- Supports the free end of a ball screw, which must be able to grow lengthwise. It also takes the end stops and one end of a sealing strip.
- Datum: screw axis and the block's face toward the carriage; depths run back from that face.
- Bearing 10 x 26 x 8, at depth 5 to 13.
- Base: plane 5.5 below the axis, M5 threads at x ±35.5, depths 5.5 and 15.5; a trough 50 wide and 20 deep between them, side walls at x ±45.
- The ball nut sets the screw's sideways position, so the block must follow it at assembly.
- Two buffers, 14 diameter with M4 studs, at x ±21, 23.5 above the axis; 5 kN together in a crash.
- At the stop, the nut's screw heads (within a 46.5 circle) are 5 in front of the face; the buffers then give up to 7.
- Strip clamp: seat 31.5 above the axis, M4 at x ±22, depth 13.
- End plate at depth 22.
- 300 a year, clean room.

One milled piece of 6061-T6, 21.5 deep, does all three jobs. The 26 mm bore runs straight through behind the front recess, without a shoulder, so the bearing slides as the screw grows.

Sideways the block has to follow the screw, so it has no dowels. Its 5.5 holes give the M5 screws 0.25 mm either way. Height cannot be adjusted; the feet's undersides and the bore are therefore cut in one set-up.

In a crash the nut's screw heads come 2 mm past the face, so a recess 48 wide and 3 deep takes them. The buffers sit just outside it. The body is 40 wide down in the trough and 54 wide above, where buffers and strip clamp need thread.

The price of having no dowels is grip: four M5 at about 6.5 kN and 0.15 friction hold some 4 kN. A full 5 kN blow can shift the block, and it must then be reset.

The part in build123d (millimetres):

```python
"""Floating bearing block. Its inner face, toward the carriage, lies at y = 0, and depths run toward -y. z counts from the slide's underside; the screw axis is at z = 32.5. It has no dowels: the carriage, run up to it, centres it on the screw within the play of its foot holes."""

from functools import cache
from math import radians, tan
from build123d import *

PITCH = {3: 0.5, 4: 0.7, 5: 0.8, 6: 1, 16: 1.5}
CLEAR = {3: 3.4, 4: 4.5, 5: 5.5}
DRILL_POINT = 140
BORE_LEAD_IN = 0.5
STROKE = 100
OVERTRAVEL = 20  # at each end, up to the buffers
MID_STROKE_Y = -52
AXIS_Z = 32.5  # screw and motor
FIRST_Y = MID_STROKE_Y - STROKE / 2
BODY_H = 64
SEAT_Z = 27
CLAMP_Y = 216
CLAMP_SCREW_X = 22
CLAMP_THREAD = 10
NUT_FLANGE_D = 48
SADDLE_Y = (-61, 50)
FLOATING_BEARING = (10, 26, 8)
BUFFER_L = 20
BUFFER_THREAD = 7.5
BUFFER_Z = 56
IDLE_BUFFERS = [(s * 21, BUFFER_Z) for s in (1, -1)]  # outside the nut's flange
IDLE_STOP_Y = FIRST_Y - OVERTRAVEL + SADDLE_Y[0] - BUFFER_L
FOOT_X = 44
FOOT_Z = 39
IDLE_T, IDLE_X, IDLE_BOTTOM, IDLE_R = 21.5, (20, 27), 15, 4.2
IDLE_RECESS = 3  # for the heads of the nut's screws
IDLE_FOOT_HOLES = [(s * 35.5, y) for s in (1, -1) for y in (-5.5, -15.5)]
IDLE_CLAMP_HOLES = [(s * CLAMP_SCREW_X, -CLAMP_Y - IDLE_STOP_Y) for s in (1, -1)]


def outline(corners, radius=0):
    """A face through corners (x, y) or (x, y, radius)."""
    with BuildSketch() as sketch:
        with BuildLine():
            Polyline([c[:2] for c in corners], close=True)
        make_face()
        for x, y, *given in corners:
            if r := given[0] if given else radius:
                fillet(sketch.vertices().sort_by_distance((x, y, 0))[0], r)
    return sketch.sketch


def both_sides(half):
    """The corners of the +x half, followed by their mirror images."""
    return [*half, *[(-x, *rest) for x, *rest in reversed(half)]]


def across(y):
    """The cross-section plane at y; it faces -y."""
    return Plane.XZ.offset(-y)


def facing(point, direction):
    return Plane(origin=point, z_dir=direction).location


def on_top(points, z):
    return [Location((x, y, z)) for x, y in points]


def on_end(points, y, way):
    return [facing((x, y, z), (0, way, 0)) for x, z in points]


def turned(profile):
    """A body of revolution about z through points (radius, z)."""
    with BuildPart() as body:
        with BuildSketch(Plane.XZ):
            add(outline(profile))
        revolve(axis=Axis.Z)
    return body.part


def tap_drill(d):
    return round(d - PITCH[d], 2)


def point_length(d):
    return d / 2 / tan(radians(DRILL_POINT / 2))


def drilled_depth(d, thread):
    return thread + 2 * PITCH[d]


@cache
def tapped_hole(d, thread):
    """A blind thread at its major diameter, with the tap drill's run-out beneath it."""
    r, deep = tap_drill(d) / 2, drilled_depth(d, thread)
    return turned([(0, 0), (d / 2, 0), (d / 2, -thread), (r, -thread), (r, -deep), (0, -deep - point_length(2 * r))])


@cache
def plain_hole(d, depth, lead_in=0):
    mouth = [(d / 2 + lead_in, 0), (d / 2, -lead_in)] if lead_in else [(d / 2, 0)]
    return turned([(0, 0), *mouth, (d / 2, -depth), (0, -depth)])


def drill(hole, places):
    """Takes the hole out of the part that is being built, at each place."""
    with Locations(*places):
        add(hole, mode=Mode.SUBTRACT)


def floating_block_outline():
    lower, upper = IDLE_X
    return outline(both_sides([(lower, IDLE_BOTTOM), (lower, SEAT_Z, IDLE_R), (FOOT_X, SEAT_Z), (FOOT_X, FOOT_Z), (upper, FOOT_Z, IDLE_R), (upper, BODY_H)]))


with BuildPart() as block:
    extrude(across(0) * floating_block_outline(), IDLE_T)
    drill(plain_hole(NUT_FLANGE_D, IDLE_RECESS), on_end([(0, AXIS_Z)], 0, 1))
    drill(plain_hole(FLOATING_BEARING[1], IDLE_T, BORE_LEAD_IN), on_end([(0, AXIS_Z)], -IDLE_RECESS, 1))
    drill(tapped_hole(4, BUFFER_THREAD), on_end(IDLE_BUFFERS, 0, 1))
    drill(tapped_hole(4, CLAMP_THREAD), on_top(IDLE_CLAMP_HOLES, BODY_H))
    drill(plain_hole(CLEAR[5], FOOT_Z - SEAT_Z), on_top(IDLE_FOOT_HOLES, FOOT_Z))

result = block.part
```
